On top of a motor's frame, a 6 mm power lead has to enter under cover. Heights count from the frame, lengths from the line of two M2 threads, 9.5 mm either side of the middle. The lead runs forward, its axis 6.4 mm up. It comes with a rubber bush 8.2 mm wide, from 3.3 to 8.9 mm ahead, and a crimped brass flange of 8.2 x 9 mm whose front face is 1.6 mm ahead.

Behind the threads its cores drop into an 8 x 4 mm slot, 5.2 mm left and 9.2 mm back; one loops to an earth screw 2.5 mm right and 8.5 mm back. They rise to 11.4 mm. The frame ends 15.5 mm back, and there's 20 mm of height. A foam gasket of 1.5 mm should be squeezed to 1 mm. The cover goes on after the cores are connected. It sees 50 N of pull, wash-down and 110 °C; make 30,000 a year.

Since the lead is already connected, the cover can't be threaded over it. Its nose is therefore open underneath, and the whole piece is lowered on. A hollow shape like this, with no undercuts, can be moulded in PBT-GF30 without slides. Its walls are uneven, though: the base is 3.3 mm thick, and 4.3 mm at the feet, against 1.3 mm in the hood. The base cools last and can sink, hold voids or warp, so the gate must be in the base, where it can be packed.

The hood has 1.3 mm walls and is 13.3 mm high, which leaves 0.6 mm over the cores. It is wide at the back for the slot and earth screw, and narrows to pass between the M2 screws.

A wall with a 6.2 mm notch stands between bush and brass flange, so the flange takes a pull straight to the cover. A 50 N pull upward, 9 mm ahead of the screws, tips it about feet that reach 2.1 mm behind them: 50 x 11.1 / 2.1 = 264 N on the pair. In the nose, a 7.8 mm bed squeezes the bush by 0.2 mm a side.

Those feet also stop the gasket's squeeze at 1 mm. With both screws near the front, the rear edge seals on the stiffness of the 3.3 mm base; that needs a spray test.

CAD program (CadQuery, mm):

```python
"""Outlet cover. Its nose is open underneath, so it is lowered over the lead once the cores are connected."""

import math
import cadquery as cq

CAP_DRAFT = 1
OUTLET_W, OUTLET_FRONT, OUTLET_BACK, OUTLET_BASE_H = 26.6, 3.5, -14.7, 4.3
HOOD_W, HOOD_FRONT, HOOD_BACK, HOOD_H, HOOD_NECK_W, HOOD_WALL, HOOD_EDGE_R = 23, -4, -13.4, 13.3, 12.2, 1.3, 1.5
HOOD_NECK_FRONT = OUTLET_FRONT - 0.4
NOSE_W, NOSE_FRONT, NOSE_AXIS_H, NOSE_DRAFT, BUSH_D = 10.2, 9.5, 6.4, 3, 7.8
OUTLET_SCREW_X = 9.5
GASKET_SEATED_T = 1
GASKET_WEB = 3
LEAD_NOTCH_W = 6.2
M2_CLEAR_D = 2.4


def mirrored(points):
    """A right half, followed by its left half."""
    return [*points, *[(-x, *rest) for x, *rest in reversed(points)]]


def lean(height, angle):
    return height * math.tan(math.radians(angle))


def outline(corners):
    """A sketch through corners (x, y) or (x, y, radius)."""
    points = [c[:2] for c in corners]
    sketch = cq.Sketch().polygon([*points, points[0]])
    for x, y, radius in (c for c in corners if len(c) == 3):
        sketch = sketch.reset().vertices(cq.selectors.NearestToPointSelector((x, y, 0))).fillet(radius)
    return sketch.reset()


def hood_corners(inset):
    """The hood in plan: a wide room for the leads and the earth screw, and a neck between the screws."""
    wide, neck = HOOD_W / 2 - inset, HOOD_NECK_W / 2 - inset
    return mirrored([
        (wide, HOOD_BACK + inset, 2.5 - inset),
        (wide, HOOD_FRONT - inset, 2.5 - inset),
        (neck, HOOD_FRONT - inset, 1.2 + inset),
        (neck, HOOD_NECK_FRONT - inset, 2 - inset),
    ])


GASKET_NECK_X, GASKET_STEP_Y = HOOD_NECK_W / 2 - HOOD_WALL + GASKET_WEB, HOOD_FRONT - HOOD_WALL + GASKET_WEB


def arch(width):
    """Corners of an arch over the power lead, open toward the frame, which widens downward."""
    half, top = width / 2, NOSE_AXIS_H + width / 2
    return mirrored([
        (half + lean(NOSE_AXIS_H - GASKET_SEATED_T, CAP_DRAFT), GASKET_SEATED_T),
        (half - lean(half, CAP_DRAFT), top, half - 0.3),
    ])


def nose_arch(width, back):
    """An arch from y = back to the nose's end, with both ends drafted."""
    side = (
        cq.Workplane("YZ")
        .polyline([
            (back, GASKET_SEATED_T),
            (NOSE_FRONT, GASKET_SEATED_T),
            (NOSE_FRONT - lean(HOOD_H, NOSE_DRAFT), HOOD_H),
            (back + lean(HOOD_H, CAP_DRAFT), HOOD_H),
        ])
        .close()
        .extrude(NOSE_W, both=True)
    )
    return (
        cq.Workplane("XZ", origin=(0, NOSE_FRONT, 0))
        .placeSketch(outline(arch(width)))
        .extrude(NOSE_FRONT - back)
        .intersect(side)
    )


def outlet_room():
    return (
        cq.Workplane("XY", origin=(0, 0, GASKET_SEATED_T))
        .placeSketch(outline(hood_corners(HOOD_WALL)))
        .extrude(HOOD_H - GASKET_SEATED_T - HOOD_WALL, taper=CAP_DRAFT)
        .faces(">Z").edges().fillet(0.4)
    )


def nose_rooms():
    """The bush's bed, and the lead's notch in the wall between the bush and the ferrule."""
    return [nose_arch(BUSH_D, HOOD_NECK_FRONT), nose_arch(LEAD_NOTCH_W, 0)]


half, under = OUTLET_W / 2, GASKET_SEATED_T
hood = (
    cq.Workplane("XY", origin=(0, 0, under))
    .placeSketch(outline(hood_corners(0)))
    .extrude(HOOD_H - under, taper=CAP_DRAFT)
    .faces(">Z").edges().fillet(HOOD_EDGE_R)
)
part = (
    cq.Workplane("XY", origin=(0, 0, under))
    .placeSketch(outline(mirrored([(half, OUTLET_BACK, 1.5), (half, OUTLET_FRONT, 1.5)])))
    .extrude(OUTLET_BASE_H - under, taper=CAP_DRAFT)
    .faces(">Z").edges().fillet(0.4)
    .union(hood)
    .union(nose_arch(NOSE_W, 1))
)

# feet that limit the gasket's squeeze
x0, x1 = GASKET_NECK_X + 0.1, half - 0.5
y0, y1 = GASKET_STEP_Y + 0.2, OUTLET_FRONT - 0.5
for side in (1, -1):
    foot = cq.Sketch().rect(x1 - x0, y1 - y0).vertices().fillet(0.5).reset()
    part = part.union(
        cq.Workplane("XY", origin=(side * (x0 + x1) / 2, (y0 + y1) / 2, under))
        .placeSketch(foot)
        .extrude(-under, taper=CAP_DRAFT)
    )

for room in [outlet_room(), *nose_rooms()]:
    part = part.cut(room)
for x in (-OUTLET_SCREW_X, OUTLET_SCREW_X):
    part = part.cut(cq.Solid.makeCone(M2_CLEAR_D / 2 - 0.1, M2_CLEAR_D / 2, OUTLET_BASE_H, cq.Vector(x, 0, 0)))

result = part
```
